- Anchors a trigger's push rod to a tuning slide. 1,500 a year, one per horn.
- It stands on the slide's U-bend: brass tube, 12 mm outside with a 0.4 mm wall, bent to a centre-line radius of 9.75 mm.
- Position: at the middle of the bend, over the tube's centre line and square to the plane of the U.
- The bend's own seams are silver-brazed, and its legs are already soldered in place; strong heat would disturb them.
- The rod turns on a shoulder screw with 3.6 mm of M3 × 0.5 thread. The shoulder must seat 8.7 mm above the tube's skin, and the rod's middle is then 10 mm above the skin.
- Load, parallel to the plane of the U: 10 N at every stroke, and 38 N if the slide jams.

A round post suits the job: turned from free-cutting brass C360, with one end milled to sit on the bend. The seat follows both the tube's round and its curve, 0.05 mm clear for soft solder, which spares the joints nearby.

The solder is the weak link, so the foot is 6.5 mm across. A working push gives 10 × 10 / 27 = 3.7 MPa there, which soft solder carries. A jammed slide gives 38 × 10 / 27 = 14 MPa, and that case needs a pull test on the first samples.

Above the foot the post narrows to 5.6 mm, which leaves 1.3 mm round the M3 thread. The thread is 4.4 mm deep for a 3.6 mm screw, so the shoulder seats before the screw bottoms. The drill goes 5.3 mm down and stops short of the seat, so the tube is never pierced. Clear lacquer finishes it.

The model, in CadQuery:

```python
"""Slide post."""

from math import radians, tan
import cadquery as cq

GAP = 0.05
FINE = 0.5
POINT = tan(radians(31))  # a 118 degree drill point
PITCH = 26
TUBE_D = 12
LEGS = 19.5
SLIDE_Y = 23.5
EAR_GAP = 8.5
EAR_T = 2.8
PIVOT = cq.Vector(4 - PITCH - LEGS, 34.5, 70)
EYE_T = 3.6
ROD_T = 2.5
POST_D = 6.5
FORK_GAP = 14
FORK_EAR = 3
END_PLAY = 0.1
SCREWS = {"key": dict(head=4.5, thread=3, length=EAR_T, bore=2.3, pin=EAR_GAP + EAR_T),  # these two are threaded under the head, and lock on it
          "trigger": dict(head=5.8, thread=4, length=FORK_EAR, bore=3.3, pin=FORK_GAP + 2),
          "rod": dict(head=5.8, thread=3, length=EYE_T, bore=4, pin=ROD_T + 2 * END_PLAY)}  # a shoulder screw
POST_TAP = 4.4
POST_DRILL = 5.3
POST_H = PIVOT.y + END_PLAY + EYE_T - SLIDE_Y - TUBE_D / 2


def turned(*section):
    """A half section of (radius, z) points, revolved about Z."""
    return cq.Workplane("XZ").polyline(section).close().revolve(360, (0, 0, 0), (0, 1, 0))


def post_blank():
    thread, core = SCREWS["rod"]["thread"] / 2, (SCREWS["rod"]["thread"] - FINE) / 2
    return turned((0, -1), (POST_D / 2, -1), (POST_D / 2, 1.5), (2.8, 2.2), (2.8, POST_H), (thread, POST_H), (thread, POST_H - POST_TAP), (core, POST_H - POST_TAP),
                  (core, POST_H - POST_DRILL), (0, POST_H - POST_DRILL - core * POINT))


tube = cq.Workplane(obj=cq.Solid.makeTorus(LEGS / 2, TUBE_D / 2 + GAP)).translate((0, LEGS / 2, -TUBE_D / 2))
post = post_blank().cut(tube)

result = post
```
